When a fitter pulls a live-line elbow off a cable junction, he parks it on a standoff bushing, and this part, welded on by its feet, holds that bushing on the flat steel roof of the junction's housing. The bushing's foot slides in from the front into a 50.8 mm wide slot with a round end, leans 6 degrees toward the front, and is clamped by its own screw, which lands on the roof 60 mm in front of the bushing's axis; the roof is flat to 48.5 mm either side of its middle line. Sideways there is 38.9 mm to the roof's end and 59 mm to the next cable way from the part's middle, a wall bolt 69.9 mm behind the roof's middle line is tightened from above with a socket, the pull is 450 N away from the roof, the place floods, and 4,000 are needed a year.

I make a bridge of 2.5 mm stainless 304, laser cut, with both legs bent down. It is 76 mm wide, 70 mm deep and 29 mm high at the closed end. The feet are cut at 6 degrees, so the top falls toward the mouth while the feet sit flat.

The slot runs 58 mm in and leaves a 12 mm web behind it, which ties the two sides together. With the closed end set 56 mm behind the roof's middle line, so that the feet overhang the flat by 7.5 mm, the bushing's axis meets the roof about 18 mm behind that line, and the screw has flat metal out to about 67 mm. The closed end stays 13.9 mm from the wall bolt's axis, which lets a 26 mm socket past. Each side strip is 12.6 mm wide. Under half the pull, 225 N acting 10 mm from the leg over 50 mm of length, it sees about 43 MPa; an off-centre pull is harder and needs a test. Radii of 7 mm at the mouth lead the foot in.

The model, in OpenSCAD:

```openscad
// Parking stand. Slotted bridge; its origin lies between the feet, at the closed end.
// Drawn with its top level; on the flat roof it tips 6 degrees toward the mouth, which faces -Y.

$fn = 96;

SHEET = 2.5;
BEND_R = 2.5;
STAND_W = 76;
STAND_L = 70;
STAND_H = 29;
STAND_SLOPE = 6;
PARK_W = 50.8;
PARK_LEAD_R = 7;
PARK_WEB = 12;

eps = 0.01;

module bent_sheet() {
    bend = BEND_R + SHEET;
    core = [STAND_W - 2 * bend, 2 * (STAND_H - bend)];
    difference() {
        offset(r = bend) square(core, center = true);
        offset(r = BEND_R) square(core, center = true);
    }
}

// Round at the closed end, flared by the lead-in radii at the mouth
module park_slot() {
    lead_x = PARK_W / 2 + PARK_LEAD_R;
    hull() {
        translate([0, -PARK_WEB - PARK_W / 2]) circle(d = PARK_W);
        translate([-PARK_W / 2, -STAND_L - eps]) square([PARK_W, 1]);
    }
    difference() {
        translate([-lead_x, -STAND_L - eps])
            square([2 * lead_x, PARK_LEAD_R + eps]);
        for (side = [-1, 1])
            translate([side * lead_x, -STAND_L + PARK_LEAD_R])
                circle(r = PARK_LEAD_R);
    }
}

module stand() {
    difference() {
        rotate([90, 0, 0])
            linear_extrude(height = STAND_L) bent_sheet();

        // Sloped underside of the feet
        rotate([-STAND_SLOPE, 0, 0])
            translate([-STAND_W, -2 * STAND_L, -2 * STAND_H])
                cube([2 * STAND_W, 3 * STAND_L, 2 * STAND_H]);

        linear_extrude(height = STAND_H + eps) park_slot();
    }
}

stand();
```
